A spin coater's cup, spindle lift and nozzle arm share this table. Datum: spindle axis on the top face; x right, y back, in mm.

- Pillars with M6 threads: x ±295, y −125 and 165. A partition stands at y −178.
- Spindle: guided by a pressed-in bush, 60 across. Its lift cylinder hangs below, with M6 threads at x ±39, y 58 and 86.
- Cup: 320 across, flat underneath, with 6.2 locating bores at x ±50. It lifts out with its drain union, 37 wide, at x −135. Exhaust pipe 50 at x 105; rinse fittings, 9 wide, at (−40, 40) and (40, −40).
- Arm: 16 mm shaft at (197, 138); its post has 4.5 holes 20 before and behind. Cylinder below: M5 threads 48 to the right, ±13. Hose hole 40 behind the shaft.
- Nozzle pot: M20 stem at (197, −102).
- Load: 13 kg of units, 221 N from the lift.
- 30 yearly.

Cup, spindle and arm must agree in position, so one milled plate holds them all. I use 6061, 640 x 370 x 15 mm. Its middle lies 20 mm behind the spindle, because the partition is close in front; the front edge still supports the whole cup and keeps 13 mm from the partition.

Strength is no concern. With 350 N in the middle of the 590 mm between pillars, and the section cut by the 60 mm bore, 350 x 590 / 4 / (310 x 15² / 6) = 4.4 MPa. The 15 mm serve the bush, which gets its guide length from them, and the M4 threads for the arm's post.

The cup must lie flat, so the lift cylinder's screw heads sink into counterbores 7 mm deep. Two pressed 6 mm dowels locate the cup. The drain's hole is 40 mm, so that the union passes and the cup comes out without being taken apart. The exhaust pipe has 3 mm all round in a 56 mm hole.

The model, in build123d:

```python
"""Coater table, drawn in the machine's plan: its top is z = 0, the spindle axis lies at x 0, y 360, and the wafer robot's axis at x 0, y -155."""

import math
from collections import namedtuple
from build123d import *

def grid(dx, dy, about=(0, 0)):
    """The corners of a rectangle dx by dy; two points if one of the sizes is 0."""
    return sorted({(about[0] + i * dx / 2, about[1] + j * dy / 2) for i in (-1, 1) for j in (-1, 1)})


def polar(radius, angle, about=(0, 0)):
    return about[0] + radius * math.cos(math.radians(angle)), about[1] + radius * math.sin(math.radians(angle))


def circle_of(count, diameter, start=0, about=(0, 0)):
    return [polar(diameter / 2, start + 360 * k / count, about) for k in range(count)]


CLEAR = {2.5: 2.9, 3: 3.4, 4: 4.5, 5: 5.5, 6: 6.6, 8: 9}
CAP_HEAD = {2.5: (4.5, 2), 3: (5.5, 2.5), 4: (7, 3), 5: (8.5, 4), 6: (10, 5), 8: (13, 6)}  # across, key
PRESS = 0.01  # off the bore that a bearing or a dowel is pressed into
DECK_T = 15
Guided = namedtuple("Guided", "bore stroke thick wide long gap plate rod rod_pitch screw holes")
ARM_CYLINDER = Guided(16, 30, 33, 66, 60, 2, 8, 10, 46, 5, grid(0, 26))
CHUCK_CYLINDER = Guided(25, 50, 42, 93, 87, 6, 10, 16, 64, 6, grid(28, 78))
ROBOT_AT = (0, -155)
Station = namedtuple("Station", "angle radius z")
COATER = Station(90, 515, 1097)
PLUG_WAY = 14
DRAIN_WAY = 40
SPINDLE_BUSH_D = 60
CHUCK_CYLINDER_X = 72
CUP_DRAIN, CUP_EXHAUST = polar(135, 90), polar(105, 270)
CUP_EXHAUST_D = 50
CUP_PINS, BACK_RINSES = circle_of(2, 100, 90), circle_of(2, 114, 45)
TABLE, TABLE_Y, TABLE_PILLARS = (640, 370), 20, (590, 290)
ARM_REACH = 240
ARM_POST_SCREWS = circle_of(2, 40, 90)
ARM_CYLINDER_X = 48
Arm = namedtuple("Arm", "station bearing swing tubes")
RESIST_ARM = Arm(COATER, 35, -55, 90)
POT_STEM = (20, 25)
CUT = Mode.SUBTRACT
CENTRE = ((0, 0),)


def across(axis, span):
    """The sketch plane of a feature that spans along axis; its coordinates are the other two, in x, y, z order."""
    return Plane.XZ.offset(-max(span)) if axis == "Y" else (Plane.YZ if axis == "X" else Plane.XY).offset(min(span))


def boss(d, span, at=CENTRE, axis="Z", mode=Mode.ADD):
    with BuildSketch(across(axis, span)) as outline:
        with Locations(*at):
            Circle(d / 2)
    extrude(outline.sketch, abs(span[1] - span[0]), mode=mode)


def holes(d, span, at=CENTRE, axis="Z"):
    boss(d, span, at, axis, CUT)


def pad(size, span, at=CENTRE, axis="Z", r=0, mode=Mode.ADD):
    with BuildSketch(across(axis, span)) as outline:
        with Locations(*at):
            RectangleRounded(*size, r) if r else Rectangle(*size)
    extrude(outline.sketch, abs(span[1] - span[0]), mode=mode)


def seen_from(place, points):
    """Plan points of a module at place, in the coordinates that place is given in."""
    return [tuple((place * Pos(x, y)).position)[:2] for x, y in points]


def station_place(station, z=0):
    """On the wafer's axis, with x pointing away from the robot."""
    return Pos(*polar(station.radius, station.angle, ROBOT_AT), z) * Rot(0, 0, station.angle)


def arm_pivot(arm):
    return polar(ARM_REACH, arm.bearing, polar(arm.station.radius, arm.station.angle, ROBOT_AT))


def arm_heading(arm):
    return arm.bearing + 180 - arm.swing


def arm_place(arm, z=0):
    return Pos(*arm_pivot(arm), z)


def arm_tube_way(arm):
    return polar(40, arm.tubes, arm_pivot(arm))


def pot_point(arm):
    return polar(ARM_REACH, arm_heading(arm), arm_pivot(arm))


def deck_screw_holes(d, at):
    holes(CLEAR[d], (-DECK_T, 0), at)
    holes(CAP_HEAD[d][0] + 1.5, (-7, 0), at)


def spin_unit_holes(place):
    through = (-DECK_T, 0)
    holes(SPINDLE_BUSH_D, through, seen_from(place, CENTRE))
    holes(DRAIN_WAY, through, seen_from(place, [CUP_DRAIN]))  # the bowl lifts out with its union on
    holes(CUP_EXHAUST_D + 6, through, seen_from(place, [CUP_EXHAUST]))
    holes(12, through, seen_from(place, BACK_RINSES))
    holes(6 - PRESS, through, seen_from(place, CUP_PINS))
    deck_screw_holes(6, seen_from(place * Pos(CHUCK_CYLINDER_X, 0), CHUCK_CYLINDER.holes))


def arm_drive_holes(arm):
    place = arm_place(arm)
    holes(22, (-DECK_T, 0), seen_from(place, CENTRE))
    holes(4, (-DECK_T, 0), seen_from(place, ARM_POST_SCREWS))
    deck_screw_holes(5, seen_from(place * Pos(ARM_CYLINDER_X, 0), ARM_CYLINDER.holes))
    holes(PLUG_WAY, (-DECK_T, 0), [arm_tube_way(arm)])


def table_middle():
    return 0, ROBOT_AT[1] + COATER.radius + TABLE_Y


with BuildPart() as part:
    pad(TABLE, (-DECK_T, 0), [table_middle()], r=10)
    deck_screw_holes(6, grid(*TABLE_PILLARS, table_middle()))
    spin_unit_holes(station_place(COATER))
    arm_drive_holes(RESIST_ARM)
    holes(POT_STEM[0] + 0.5, (-DECK_T, 0), [pot_point(RESIST_ARM)])

result = part.part
```
